Chains drive the rollers of a floor conveyor, along one side. This cover keeps hands out of the middle third; like covers adjoin at both ends, 1,246 mm apart.

Heights count from the roller axes, and widths from the inner face of the frame's web. The frame's top flange lies 56.5 mm up and reaches 65 mm outward. It has M5 threads 35 mm out, at 80.5 and 1,165.5 mm from the first joint. Chains fill the space to 44 mm inward and 41 mm up. A floor strip closes it from below, 50 mm down and 50 mm inward.

Six rollers pass through, the first 146.5 mm from the joint, then every 190.5 mm. Their hubs are 48 mm in diameter; their 89 mm tubes begin 58 mm inward. Rollers are lifted out after the cover.

Our brake bends up to 1,250 mm. 60 a year.

Between the chains, which end at 44 mm, and the roller tubes, which begin at 58 mm, there is a slot for one sheet wall. The guard's inner wall stands there, with its face at 55 mm.

One DC01 sheet, 1.9 mm thick, makes the whole cover: a top 130 mm wide, a 22 mm lip outside the frame and a 108 mm wall inside. At 1,245 mm long it leaves 0.5 mm at each joint and fits the brake.

Six notches, 54 mm wide and open downward, let the wall drop over the hubs with 3 mm all round. Below each hub the notch stays open, but the roller's tube end, 3 mm away, covers most of it. The wall ends level with the floor strip.

That isn't enough to keep fingers out. Under the tube the notch is still open, 5 mm high in its middle and 14 mm at its sides, and the chain runs 9 mm behind the wall, where a fingertip from below can reach it. So the floor strip's designer is asked for an upstand on its inner edge, 3 mm thick and 50 mm high. Notches in it, 54 mm wide, open upward and with round bottoms 27 mm below the axes, leave the hubs 3 mm and let the rollers lift out. It stands 3 mm clear of the chains and 3 mm clear of this wall, which drops past it. The chains mustn't run until the strip has it.

Two 5.5 mm holes take the screws. The sheet is laser-cut flat with its notches, then bent twice.

The part in CadQuery (millimetres):

```python
"""Guard."""

import math
import cadquery as cq

T2 = 1.9
CLEAR = {4: 4.5, 5: 5.5, 6: 6.6, 8: 9, 10: 11, 12: 13.5, 16: 17.5, 20: 22}
FLOOR_TOP, FLOOR_X, FLOOR_Y, FLOOR_L = 300, (740, 1895), -1870, 3740
CHANNEL_H = 200
CHANNEL_Z = 112
DRUM_D, DRUMS = 89, 20
DRUM_PITCH = 15 * 12.7  # 48 links of 08B chain on 18 teeth
DRUM_Z, DRUM_Y = FLOOR_TOP - DRUM_D / 2, [FLOOR_Y + 60 + DRUM_PITCH * k for k in range(DRUMS)]
GUARD_W, GUARD_LIP, GUARD_COMB, GUARD_NOTCH, GUARD_NOSE, GUARD_SCREW_IN = 130, 22, 108, 54, 100, 80
GUARD_X, GUARD_SCREW_X = FLOOR_X[0] - 75, FLOOR_X[0] - 35


def block(xs, ys, zs):
    """A box between limits."""
    size = [b - a for a, b in (xs, ys, zs)]
    return cq.Workplane(origin=(xs[0], ys[0], zs[0])).box(*size, centered=False)


def flange(start, end, t, height, r=None):
    """Bends a leg up from the edge of a sheet that lies on z = 0; the sheet is on the left of start to end, and the leg's outside stands r + t beyond the edge."""
    r = r or t
    along = cq.Vector(*end) - cq.Vector(*start)
    out = along.normalized().cross(cq.Vector(0, 0, 1))
    outer, c = r + t, math.sqrt(0.5)
    return (
        cq.Workplane(cq.Plane(cq.Vector(*start), out, along * -1))
        .moveTo(0, 0)
        .threePointArc((outer * c, outer - outer * c), (outer, outer))
        .lineTo(outer, height)
        .lineTo(r, height)
        .lineTo(r, outer)
        .threePointArc((r * c, outer - r * c), (0, t))
        .close()
        .extrude(-along.Length)
    )


CHANNEL_TOP = CHANNEL_Z + CHANNEL_H
GUARD_JOINTS = [FLOOR_Y + round(FLOOR_L * k / 3) for k in range(4)]  # in three lengths for the brake
GUARD_ENDS = [(a + 0.5, b - 0.5) for a, b in zip(GUARD_JOINTS, GUARD_JOINTS[1:])]


def make_guard(k=1):
    """Drawn upside down: z = 0 is the top's outside, 58.4 over the roller axes, and z points down. x = 0 is the cover's end, 0.5 past the first joint; y = 0 is the lip's outside, and y = 75 the inner face of the frame's web. Only the first and last covers, k = 0 and 2, have a nose that closes their outer end."""
    start, end = GUARD_ENDS[k]
    length, inner, axles = end - start, GUARD_W - 2 * T2, CHANNEL_TOP + T2 - DRUM_Z
    notches = (
        cq.Workplane("XZ", origin=(0, GUARD_W, 0))
        .pushPoints([(y - start, axles + GUARD_COMB / 2) for y in DRUM_Y if start - 1 < y < end + 1])
        .slot2D(GUARD_COMB + GUARD_NOTCH, GUARD_NOTCH, 90)
        .extrude(T2)
    )
    screws = (
        cq.Workplane()
        .pushPoints([(x, GUARD_SCREW_X - GUARD_X) for x in (GUARD_SCREW_IN, length - GUARD_SCREW_IN)])
        .circle(CLEAR[5] / 2)
        .extrude(T2)
    )
    guard = (
        block((0, length), (2 * T2, inner), (0, T2))
        .union(flange((0, 2 * T2), (length, 2 * T2), T2, GUARD_LIP))
        .union(flange((length, inner), (0, inner), T2, GUARD_COMB))
        .cut(notches)
        .cut(screws)
    )
    sides = FLOOR_X[0] - GUARD_X, inner - T2
    if k == 0:
        guard = guard.union(block((-T2, 0), sides, (0, T2))).union(
            flange((-T2, sides[1]), (-T2, sides[0]), T2, GUARD_NOSE)
        )
    if k == len(GUARD_ENDS) - 1:
        guard = guard.union(block((length, length + T2), sides, (0, T2))).union(
            flange((length + T2, sides[0]), (length + T2, sides[1]), T2, GUARD_NOSE)
        )
    return guard


result = make_guard()
```
